On a meter box, this part carries the lift-off cover at its foot and gives the utility something to lock to. It is fixed to the galvanised floor's front flange, which is 21 mm high and lies 10 behind the cover's front face, and comes out through a slot in the cover 47 wide and 3 high, whose upper edge rests on it. A 1.5 mm latch plate swings down through it directly in front of the cover, crossing between 2 and 15 left of centre. The latch's ear then lies on top, with an 8 mm hole 12 right of centre and 12 in front of the cover, for a wire seal or 1/4 inch padlock. The cover weighs about 1.4 kg. It lives outdoors; 20,000 are needed yearly.

Because the part is handled, scraped by the latch and left in the rain, it is stainless steel rather than painted. Grade 430 is ferritic and does not crack when spot welded to galvanised sheet. It is 2 mm thick, cut and bent in a progressive die.

The shape is an L. Its 23 mm leg lies on the floor's flange for the welds, and its tongue, 44 wide, passes through the 47 mm slot and ends 21 in front of the cover.

The latch's slot is 18 x 3 mm. It starts 1 mm behind the cover's face and ends 2 in front, so the 1.5 mm latch plate passes freely but stays close to the cover. The 8 mm seal hole matches the ear's and keeps 5 mm of metal to the tip. The tip's corners are rounded to 3 mm for the hand.

CAD program (build123d, mm):

```python
"""Seal tab. Upside down; the tongue's tip is y = 0."""

from build123d import *

DEPTH = 124
BOTTOM_DEPTH = 114
TAB_W, TAB_T, TAB_LEG = 44, 2, 23
TAB_REACH = 21
TAB_SLOT_X, TAB_SLOT_Z, TAB_SLOT_L, TAB_SLOT_W = -8.5, 0.5, 18, 3
SEAL_X, SEAL_Z, SEAL_D = 12, 12, 8  # one hole through ear and tab, for a wire seal or a 1/4 inch padlock
TAB_RUN = [(DEPTH + TAB_REACH - BOTTOM_DEPTH - 2 * TAB_T, 90, TAB_T), (TAB_LEG - 2 * TAB_T, 0, 0)]


def strip(t, run, both=False):
    """Section of a bent strip that starts at the origin, lying on the x axis."""
    with BuildSketch() as section:
        with BuildLine():
            at, way = Vector(0, t / 2), Vector(1, 0)
            for flat, angle, r in run:
                if flat:
                    at = Line(at, at + way * flat) @ 1
                if angle:
                    at = JernArc(at, way, r + t / 2, angle) @ 1
                    way = way.rotate(Axis.Z, angle)
        trace(line_width=t)
        if both:
            mirror(about=Plane.YZ)
    return section.sketch


with BuildPart() as tab:
    with BuildSketch(Plane.YZ):
        add(strip(TAB_T, TAB_RUN))
    extrude(amount=TAB_W / 2, both=True)
    fillet(tab.edges().filter_by(Axis.Z).group_by(Axis.Y)[0], 3)
    with BuildSketch():
        with Locations((-TAB_SLOT_X, TAB_REACH - TAB_SLOT_Z)):
            SlotOverall(TAB_SLOT_L, TAB_SLOT_W)
        with Locations((-SEAL_X, TAB_REACH - SEAL_Z)):
            Circle(SEAL_D / 2)
    extrude(amount=TAB_T, mode=Mode.SUBTRACT)

result = tab.part
```
